A fixed guard covers the lift linkage behind a pallet truck's cabinet. Two side sheets exist; the top is missing. Datum: the cabinet's flat rear wall, its middle, and the side sheets' top edges.

- Side sheets: 2 thick, outer faces at ±290.5. The top closes the space between them.
- Wall: M5 nuts at −170, 0 and +170, 24 above the datum.
- A moving shield slides up and down behind the guard, 37 from the wall. The gap to it must be 6 or less without touching, and no other opening may pass a finger.
- On the right, a fan's screw heads begin 224 from the middle and 4 above the datum; keep off them.
- Heights of the welded and folded neighbours vary by about 1.
- No load beyond a hand's push. Indoors, 200 a year.

The top is a single folded sheet: a roof that lies on the side sheets and a flange that stands up against the wall. With only a hand's push to bear, 2 mm DC01 is stiff enough over a depth of 31 mm. That depth leaves the 6 mm gap to the shield.

The roof is 581 wide, out to the side sheets' outer faces. The flange is only 410, so it ends 19 mm before the fan's screw heads. Where there is no flange, the roof's ears stop 5 mm from the wall. That keeps them 1 mm clear of the bend, so they stay flat, and the slit is still too narrow for a finger.

Three upright slots with 2 mm of travel let the roof settle on the side sheets before its screws are tightened. The blank is laser-cut and its edges are broken by 0.3 mm, since hands come near.

CAD program (build123d, mm):

```python
"""Hood roof. x = 0 is the wall's outer face, and the roof reaches from it toward -x; y = 0 is the wall's middle; the side sheets' top edges lie at z = 568."""

import math
from build123d import *

SIDES = (-1, 1)
EDGE_BREAK = 0.3  # on the cut edges of the large sheets that a hand meets
HAND_HOLE = 100  # a round hole this wide lets a hand in, and is broken like a cut-out
FLOOR_Z = 80
SHEET_T = 2
WALL_GAP = 4
FORK_Y = 200
FORK_W = 150
KNEE_T = 15
HEEL_HALF = FORK_Y + (FORK_W + KNEE_T) / 2
GUARD_GAP = 6
HOOD_Y = HEEL_HALF + GUARD_GAP
HOOD_Z = (FLOOR_Z + WALL_GAP, 568)
ROOF_REAR, ROOF_FLANGE, ROOF_SCREWS = -31, (410, 34), [(y, HOOD_Z[1] + 24) for y in (-170, 0, 170)]
CUT = Mode.SUBTRACT
CLEAR = {3: 3.4, 4: 4.5, 5: 5.5, 6: 6.6, 8: 9, 10: 11, 12: 13.5}


def contour(corners, mode=Mode.ADD):
    """Adds a polygon to the open sketch; a third number rounds that corner."""
    area = sum(a[0] * b[1] - b[0] * a[1] for a, b in zip(corners, corners[1:] + corners[:1]))
    with BuildSketch(mode=Mode.PRIVATE) as flat:
        Polygon(*[c[:2] for c in corners[:: 1 if area > 0 else -1]], align=None)
        for c in corners:
            if len(c) > 2:
                fillet(flat.vertices().sort_by_distance((c[0], c[1], 0))[0], c[2])
    add(flat.sketch, mode=mode)


def folded(line, t, r):
    """The corners of a strip t thick along a middle line, bent at inner radius r (or at a point's own third number)."""
    points = [Vector(p[:2]) for p in line]
    ways = [(b - a).normalized() for a, b in zip(points, points[1:])]
    flanks = []
    for side in SIDES:
        flank = []
        for p, given, a, b in zip(points, line, ways[:1] + ways, ways + ways[-1:]):
            q = p + Vector(-(a + b).Y, (a + b).X) * (side * t / 2 / (1 + a.dot(b)))
            turn, inner = a.cross(b).Z * side, given[2] if len(given) > 2 else r
            flank.append((q.X, q.Y) if abs(turn) < 1e-9 else (q.X, q.Y, inner if turn > 0 else inner + t))
        flanks += flank[::side]
    return flanks


def block(xs, ys, zs, mode=Mode.ADD):
    with Locations((sum(xs) / 2, sum(ys) / 2, sum(zs) / 2)):
        Box(*(abs(b - a) for a, b in (xs, ys, zs)), mode=mode)


def break_edges(sheet, t, size, welded=lambda e: False):
    """Chamfers outline and cut-outs on both sides of a sheet t thick, or with size 0 leaves it as cut; small round holes stay square for their fasteners."""
    sides = [face for face in sheet.faces() if 2 * face.area > t * sum(e.length for e in face.edges())]
    borders = [e for face in sides for e in face.edges()]
    if size:
        chamfer([e for e in borders if borders.count(e) == 1 and not (e.is_closed and e.length < math.pi * HAND_HOLE) and not welded(e)], size)


edge = EDGE_BREAK

t, z, (wide, high) = SHEET_T, HOOD_Z[1], ROOF_FLANGE
with BuildPart() as roof:
    with BuildSketch(Plane.XZ):
        contour(folded([(ROOF_REAR, z + t / 2), (-t / 2, z + t / 2), (-t / 2, z + high)], t, t))
    extrude(amount=wide / 2, both=True)
    block((ROOF_REAR, -2.5 * t), (-HOOD_Y - t, HOOD_Y + t), (z, z + t))  # the ears end clear of the bend
    with BuildSketch(Plane.YZ):
        with Locations(*ROOF_SCREWS):
            SlotCenterToCenter(2, CLEAR[5], rotation=90)
    extrude(amount=-t, mode=CUT)
    break_edges(roof, t, edge)

result = roof.part
```
